A long opening in the back of a gripper exposes its linear guides and must be closed against chips and fingers. With x from the gripper's middle and z from its underside, the opening runs between a deck at z = 80 and a tray at z = 108.5. End plates at x = 75 to 83 on both sides offer M3 threads at x = ±79, z = 84.5 and 101. Their seats lie 1 mm inside the sheet wings that will cover the ends of this piece. The moving guide blocks pass 0.5 mm behind the seats' plane, between z = 83 and 93, and a hand may push with 50 N in the middle. A grease needle must get in at x = ±62, z = 99, through holes for 8 mm rubber plugs made for 1 mm sheet. The need is 200 a year.

The wings leave 1 mm over the seats, and the plugs want 1 mm sheet, so that is the thickness. I laser-cut 5052, which folds round a 1 mm inside radius without cracking, and anodise it dark grey.

Flat sheet would bend onto the guide blocks. Two flanges, 8 mm deep overall, run along the top and bottom edges for 149 mm. They make the section about ninety times as stiff. A 50 N push then bends it by about 50 × 158³ / (48 × 70,000 × 209) = 0.3 mm, inside the 0.5 mm gap.

The flanges stop short of the end plates. Beyond them the sheet goes on as flat ears to x = ±83, with 3.4 mm holes for the M3 screws. Reliefs at the four corners let the flanges fold without tearing the ears. The height is 28.1 mm, for 0.2 mm of air at deck and tray.

CAD program (CadQuery, mm):

```python
"""Rear cover."""

import cadquery as cq

HOUSING_L = 150
DECK_Z = 80
SEAM = 0.2  # between covers and their neighbours
PLATE_T = 8
PLATE_X = HOUSING_L / 2 + PLATE_T
TRAY_Z = 108.5
POST_X = PLATE_X - PLATE_T / 2  # mid-thickness of an end plate
SHEET, BEND_R, RELIEF = 1, 1, 1
WING_SCREW_Z = (9.5, 84.5, 101)
SIDE_Z = (DECK_Z + SEAM, TRAY_Z - SEAM)
SIDE_FLANGE, SIDE_FLANGE_L = 8, HOUSING_L - 1  # they keep a pushed side cover off the guides
GREASE_PORTS, GREASE_PORT_D = [(-62, 99), (62, 99)], 8  # (x, z) at the back; at half stroke a needle reaches both threads and both rails
CLEAR = {2: 2.4, 3: 3.4, 4: 4.5, 6: 6.6}


def both(size, middle=0):
    return middle - size / 2, middle + size / 2


def make_side_cover():
    """A channel with two ears. The outer face lies at z = 0, and y is the height in the product."""
    middle, high, outer = sum(SIDE_Z) / 2, SIDE_Z[1] - SIDE_Z[0], BEND_R + SHEET
    inside = (
        cq.Workplane("YZ", origin=(0, middle, SHEET + SIDE_FLANGE))
        .rect(high - 2 * SHEET, 2 * SIDE_FLANGE)
        .extrude(SIDE_FLANGE_L / 2, both=True)
        .faces("<Z").edges("|X").fillet(BEND_R)
    )
    channel = (
        cq.Workplane("YZ", origin=(0, middle, SIDE_FLANGE / 2))
        .rect(high, SIDE_FLANGE)
        .extrude(SIDE_FLANGE_L / 2, both=True)
        .faces("<Z").edges("|X").fillet(outer)
        .cut(inside)
    )
    reliefs = (  # bend reliefs
        cq.Workplane("XY")
        .pushPoints([(0, z) for z in SIDE_Z])
        .rect(SIDE_FLANGE_L + 2 * RELIEF, 2 * (outer + RELIEF))
        .extrude(SHEET)
    )
    screws = (
        cq.Workplane("XY")
        .pushPoints([(x, z) for x in both(2 * POST_X) for z in WING_SCREW_Z[1:]])
        .circle(CLEAR[3] / 2)
        .extrude(SHEET)
    )
    ears = (
        cq.Workplane("XY", origin=(0, middle, 0))
        .rect(2 * PLATE_X, high)
        .extrude(SHEET)
        .edges("|Z").fillet(1)
        .cut(reliefs)
        .cut(screws)
    )
    return channel.union(ears)


ports = cq.Workplane("XY").pushPoints(GREASE_PORTS).circle(GREASE_PORT_D / 2).extrude(SHEET)
cover = make_side_cover().cut(ports)

result = cover
```
